A sensor glove carries a stack of circuit boards on its wrist cuff. This part joins them. Datum: middle of the lowest board's underside; z away from the arm, y toward the elbow.

- M2 screws at (17, 13), (−17, 13), (17, −3.5), (−17, −8) reach 3.4 mm below the board, into inserts 3 mm across, 4 mm long.
- Pin tails reach 1.4 mm down.
- Sockets 3.7 mm deep fill x −4.8 to 5.8, y −9 to −3, and x −20.2 to −14.2, y 1 to 8.5.
- Cuff: oval cone, 70 × 61 mm at the front, 1.19 times larger 60 mm behind. Front centre (−10, −14.5, −52.6), axis (0.38, 0.885, 0.268), back of wrist toward (0.02, −0.30, 0.95).
- Pocket in the cuff: 2 mm high, 0.5 mm under the face, −22° to 33° toward the thumb (the −x side), from 13 mm back. Its cover is open from −12° to 20°, from 31 mm back.
- 20 N at any screw. Ten yearly.

The board is flat and tilted and the cuff is a cone, so the part is a curved plate, a foot and four arms in one piece. Laser-sintered PA12 makes that without tooling.

The plate fills the pocket's 2 mm height, with 0.5 mm of play at its front and sides, and ends 57 mm back. Laminated in, it spreads the load over the cuff. The foot, 18 × 14 mm, rises through the opening in the cover.

The arms' tops lie 2.2 mm under the board, 0.8 mm clear of the pin tails, and they pass beside both sockets. Each is 6 mm wide and 4.3 mm thick. The longest stands 20.7 mm free, so 20 N gives 20 × 20.7 / 18.5 = 22 MPa, about half the nylon's strength.

A 6 mm boss rises to the board at each screw. The insert holes are 2.7 mm across and 5.5 mm deep, with 1.65 mm of wall round them and a small lead-in for setting the inserts hot. In holes 3 mm across, the same as the inserts, no nylon would melt into the knurls and the inserts could pull out.

CAD program (CadQuery, mm):

```python
"""Stack saddle."""

import math
import cadquery as cq


def turned(axis, degrees):
    return cq.Location((0, 0, 0), axis, degrees)


X, Y, Z = (1, 0, 0), (0, 1, 0), (0, 0, 1)
WRIST_TILT, WRIST_BEND, CUFF_ROLL = 12, 26, -20  # as worn: the hand turned toward the thumb and bent back, the forearm rolled
CUFF = cq.Location((-1.5, 9, -2)) * turned(Z, -WRIST_TILT) * turned(X, -WRIST_BEND) * turned(Y, CUFF_ROLL)
CUFF_A, CUFF_B, CUFF_L, CUFF_FLARE = 35, 30.5, 60, 1.19  # outer half axes at the front, length, size at the rear over that
FOAM_T, FACING_T = 2, 0.5  # faced on both sides
CUFF_T = FOAM_T + 2 * FACING_T
PLATE_NOTCH = (-22, 33, 13)
PLATE_END, NOTCH_PLAY = 57, 0.5
INSERT_BORE = 2.7  # 0.3 under the inserts, so that nylon melts into their knurls
INSERT_HOLE = 5.5
BOSS_D = 6
LEAD_IN = 0.3
STACK = cq.Location((18.5, 14, -53.5)) * turned(Z, -25.5) * turned(X, -1.5) * turned(Y, 152)
FOOT_AT, FOOT_W, FOOT_L, FOOT_R, SADDLE_GAP, SADDLE_DEEP = (4, 14), 18, 14, 3, 2.2, 6.5
SADDLE_ARMS = (((4, 13), (17, 13)), ((4, 13), (-17, 13)), ((10, 10), (17, -3.5)), ((0, 10), (-17, -8)))  # from the foot to each screw; they fit one way only
CARRIER_SCREWS = [screw for _, screw in SADDLE_ARMS]


def sin(degrees):
    return math.sin(math.radians(degrees))


def cos(degrees):
    return math.cos(math.radians(degrees))


def steps(first, last, count):
    return [first + (last - first) * k / count for k in range(count + 1)]


def outline(ring):
    """A closed line through a ring of points, in quarters that meet at a slight corner, which keeps a loft from twisting."""
    quarter, ring = len(ring) // 4, [ring[-1], *ring, *ring[:2]]
    slope = lambda k, ahead: (ring[k + 1] - ring[k]) * ahead + (ring[k] - ring[k - 1]) * (1 - ahead)
    return cq.Wire.assembleEdges([
        cq.Edge.makeSpline(ring[k:k + quarter + 1], tangents=[slope(k, 0.51), slope(k + quarter, 0.49)],
                           parameters=list(range(quarter + 1)), scale=False)
        for k in range(1, 4 * quarter, quarter)])


def layer(under, over):
    """The outline of the face between two curves through points."""
    curves = [cq.Edge.makeSpline(row, parameters=list(range(len(row)))) for row in (under, over)]
    return cq.Wire.assembleEdges([curves[0], cq.Edge.makeLine(under[-1], over[-1]),
                                  curves[1], cq.Edge.makeLine(over[0], under[0])])


def on_cuff(angle, y, out=0):
    """A point out beyond the cuff's face, y from its front edge, in the cuff's frame; the angle is that of the face."""
    size = (1 + (CUFF_FLARE - 1) * y / CUFF_L) / math.hypot(CUFF_A * sin(angle), CUFF_B * cos(angle))
    return cq.Vector((CUFF_A ** 2 * size + out) * sin(angle), y, -(CUFF_B ** 2 * size + out) * cos(angle))


def cuff_form(out):
    return cq.Solid.makeLoft([outline([on_cuff(angle, y, out) for angle in range(-45, 315, 10)])
                              for y in (-10, CUFF_L + 10)])


def band(ends, y0, y1, inside, thickness):
    """A layer on the cuff between two angles; inside is how far out it lies."""
    angles = steps(*ends, round((ends[1] - ends[0]) / 5))
    sections = [layer(*[[on_cuff(a, y, inside + out) for a in angles] for out in (0, thickness)]) for y in (y0, y1)]
    return cq.Solid.makeLoft(sections, True)


(first, last, front), turn = PLATE_NOTCH, math.degrees(NOTCH_PLAY / CUFF_A)
cuff_on_stack = STACK.inverse * CUFF
plate = band((first + turn, last - turn), front + NOTCH_PLAY, PLATE_END, -FACING_T - FOAM_T, FOAM_T).moved(cuff_on_stack)
wrist = cuff_form(-CUFF_T / 2).moved(cuff_on_stack)

saddle = (
    cq.Workplane("XY", origin=(*FOOT_AT, -SADDLE_GAP))  # the pins' tails stand in this gap
    .rect(FOOT_W, FOOT_L)
    .extrude(-FOOT_W)
    .edges("|Z")
    .fillet(FOOT_R)
    .cut(cq.Workplane(obj=wrist))
    .union(cq.Workplane(obj=plate))
)

for (x0, y0), (x1, y1) in SADDLE_ARMS:
    arm = (
        cq.Workplane("XY", origin=((x0 + x1) / 2, (y0 + y1) / 2, -SADDLE_GAP))
        .slot2D(math.hypot(x1 - x0, y1 - y0) + BOSS_D, BOSS_D, math.degrees(math.atan2(y1 - y0, x1 - x0)))
        .extrude(SADDLE_GAP - SADDLE_DEEP)
    )
    saddle = saddle.union(arm)

bosses = cq.Workplane("XY").pushPoints(CARRIER_SCREWS).circle(BOSS_D / 2).extrude(-SADDLE_GAP)

# holes for heat-set inserts, with a lead-in
result = (
    saddle.union(bosses)
    .copyWorkplane(cq.Workplane("XY"))
    .pushPoints(CARRIER_SCREWS)
    .cskHole(INSERT_BORE, INSERT_BORE + 2 * LEAD_IN, 90, INSERT_HOLE)
)
```
